We need the door panel of an indoor cabinet, IP54. Datum: the middle of its outer face, seen from the front. The cabinet's frame lies 24 behind that face.

- Hinge lugs on the right reach out to 510.
- A lock bar on the left reaches out to 506, and lies up to 14 behind the face.
- A tube frame, 944 x 1,536 outside, sits on the inside and carries the foam seal.
- The handle's 8 mm square spindle passes through 485 left, 15 up. Its rose takes two 2.9 mm screws from inside, 9 either side of the spindle and 20 below it.
- A controller with a 244 x 174 case and a 272 x 200 bezel is centred 473 up.

Stay within 1,032 x 1,608. The handle is pulled with up to 100 N, and hands grip the door's edges. 100 a year.

Lock and hinges lie outside the seal, so the panel has to reach round them. Its folded edges stand at 512, which puts their inner faces at 510: at the ends of the hinge lugs and 4 mm clear of the lock bar. They are 21 deep, hide the bar and stop 3 mm short of the frame. The panel is 1,024 x 1,604.

The spindle's 12.5 mm hole clears the square's 11.3 mm diagonal. This hole and the two 3.4 mm screw holes all lie beyond 472, outside the seal, so they need no sealing of their own. The controller's cut-out is inside it. At 246 x 176 it leaves 1 mm round the case, and the bezel overlaps it by 12 to 13 mm for a gasket.

A low bead, 0.6 mm high, runs down each side of the face. A turret punch forms the beads and cuts the holes in one set-up; then the 2 mm DC01 is folded. Its edges are broken by 0.3 mm for the hands, and it is powder coated.

CAD program (build123d, mm):

```python
"""Door. Seen from inside: its x runs against the cabinet's. A low bead runs down each side of its face."""

from build123d import *

EDGE_BREAK = 0.3  # brushed onto the cut edges that a hand meets, where the sheet is too large to tumble
BOLT_HOLE = {3: 3.4, 3.5: 4, 4.2: 4.8, 5: 5.5, 6: 6.6, 8: 9, 10: 11, 12: 13}
THROUGH = (-2000, 2000)
LEFT, RIGHT, FRONT, BACK, DOWN, UP = (Vector(v) for v in ((-1, 0, 0), (1, 0, 0), (0, -1, 0), (0, 1, 0), (0, 0, -1), (0, 0, 1)))
HEIGHT = 1608
FOOT_H = 70
MID_Z = FOOT_H + HEIGHT / 2
DOOR_W = 1024
DOOR_H = 1604
DOOR_T = 2
DOOR_LIP = 21
BEAD_X, BEAD, BEAD_R, BEAD_H = 434, (6, 1470), 2, 0.6
HANDLE_X = -485
HANDLE_Z = 889
ROSE_SCREWS = [(-9, -20), (9, -20)]
SPINDLE_WAY = 12.5
CONTROLLER_Z = 1347
CUT_OUT = (246, 176)
CUT_OUT_R = 1
CUT = Mode.SUBTRACT


def about(half, middle=0):
    return middle - half, middle + half


def inset(size, by):
    return [v - 2 * by for v in size[:2]]


def pad(sketch, span, plane=Plane.XY, mode=Mode.ADD, taper=0):
    """Extrudes a sketch, laid on the plane, from the first height above it to the second."""
    body = extrude(sketch, abs(span[1] - span[0]), dir=UP, taper=taper, mode=Mode.PRIVATE)
    add(plane.offset(span[0]) * (body if span[1] > span[0] else body.mirror()), mode=mode)


def circles(points, d):
    with BuildSketch() as s, Locations(*points):
        Circle(d / 2)
    return s.sketch


def rectangles(points, size, radius=0):
    with BuildSketch() as s, Locations(*points):
        RectangleRounded(*size[:2], radius) if radius else Rectangle(*size[:2])
    return s.sketch


def holes(points, d, plane=Plane.XY, span=THROUGH):
    pad(circles(points, d), span, plane, CUT)


def folded(points, thick, radius=None):
    """The section of bent sheet or bar: its outer skin runs through the points, turning left."""
    radius = radius or thick
    skin = [Vector(p) for p in points]
    normals = [(b - a).normalized().rotate(Axis.Z, 90) for a, b in zip(skin, skin[1:])]
    inner = [p + (m + n) * (thick / (1 + m.dot(n))) for p, m, n in zip(skin, normals[:1] + normals, normals + normals[-1:])]
    with BuildSketch() as s:
        Polygon(*skin, *inner[::-1], align=None)
        for corners, r in ((skin, radius + thick), (inner, radius)):
            fillet([s.vertices().sort_by_distance(p)[0] for p in corners[1:-1]], r)
    return s.sketch


def channel(width, lip, thick):
    return folded([(-width / 2, lip), (-width / 2, 0), (width / 2, 0), (width / 2, lip)], thick)


def strip(sketch, thick, length, plane=Plane.XY, dressed=False):
    """A length of folded sheet; dressed, its cut edges are broken."""
    with BuildPart(mode=Mode.PRIVATE) as p:
        pad(sketch, about(length / 2), plane)
        if dressed:
            cuts = p.faces().filter_by(lambda f: any(abs(e.length - thick) < 0.01 for e in f.edges()))
            chamfer(cuts.edges().filter_by(lambda e: abs(e.length - thick) > 0.01), EDGE_BREAK)
    add(p.part)


def tray(length, width, lip, thick, dressed=False):
    """Sheet on z = 0 with four edges folded up, and a relief at each corner."""
    strip(channel(length, lip, thick), thick, width - 4 * thick, Plane.XZ, dressed)
    strip(channel(width, lip, thick), thick, length - 4 * thick, Plane.YZ, dressed)


CUT_OUT_AT, SPINDLE_AT = (0, CONTROLLER_Z - MID_Z), (-HANDLE_X, HANDLE_Z - MID_Z)
ROSE_HOLES = [(SPINDLE_AT[0] - x, SPINDLE_AT[1] + y) for x, y in ROSE_SCREWS]
dressed = True

beads = rectangles([(x, 0) for x in about(BEAD_X)], inset(BEAD, -BEAD_H), BEAD_R + BEAD_H)
with BuildPart() as p:
    tray(DOOR_W, DOOR_H, DOOR_LIP, DOOR_T, dressed)
    pad(beads, (0, -BEAD_H), taper=45)
    pad(beads, (DOOR_T, DOOR_T - BEAD_H), mode=CUT, taper=45)
    pad(rectangles([CUT_OUT_AT], CUT_OUT, CUT_OUT_R), THROUGH, mode=CUT)
    holes([SPINDLE_AT], SPINDLE_WAY)
    holes(ROSE_HOLES, BOLT_HOLE[3])

result = p.part
```
